This horizontal member reaches out from a mast, parallel to a moving bar, and carries a cross arm. On the arm's end hangs a funnel that catches the bar's nose. Distances count from the mast's face.

Requirements:
- Welded at one end to the mast's face, which is 60 mm wide, on its centre line.
- The cross arm leaves at a right angle in the horizontal plane, with its axis 433 mm from the mast. It will be made from the same section as this member, and the corner is welded.
- Top face: level, 20 mm above the bar line.
- A diagonal brace of 30 mm square tube meets the underside at 45°, its axis 260 mm from the mast.
- Worst load: a jammed nose pushes the funnel towards the mast with 500 N, 235 mm to the side of this member's axis.
- Sideways bending should let the funnel move by less than 1 mm.
- One a year; indoors, painted.

The jam load acts 235 mm off the axis, so it bends the beam sideways with 500 × 235 = 117.5 N m along its whole length. The brace below does not help in that plane. A closed square section suits this, being as stiff sideways as upright.

I take S235 tube, 45 × 45 × 3 mm. Its section modulus is about 6100 mm³, so the stress is 19 MPa, plus 1 MPa of compression. Stiffness matters more: the end turns by 117,500 × 433 / (210,000 × 138,000) = 0.0018 rad, which moves the funnel by 0.4 mm along the bar. At 45 mm wide, the tube stays within the mast's 60 mm face.

The mast end is sawn square. The other end is mitred at 45°, so that the cross arm closes the corner and no open tube end is left. The length on the axis is 433 mm.

The model, in OpenSCAD:

```openscad
/* Beam. */

$fn = 96;

RAIL = 60;      // the mast's width
RAIL_WALL = 3;  // this tube's wall
BEAM = 45;
HINGE_X = 463;

w = BEAM;
wall = RAIL_WALL;
length = HINGE_X - RAIL / 2;
mitres = [0, 45];

start = tan(mitres[0]) * w;
end = tan(mitres[1]) * w;

module rounded_square(size, r) {
    offset(r = r)
        square(size - 2 * r, center = true);
}

intersection() {
    translate([-w, 0, 0])
        rotate([90, 0, 90])
            linear_extrude(length + 2 * w)
                difference() {
                    rounded_square(w, 2 * wall);
                    rounded_square(w - 2 * wall, wall);
                }

    linear_extrude(2 * w, center = true)
        polygon([
            [-start, -w],
            [length - end, -w],
            [length + end, w],
            [start, w]
        ]);
}
```
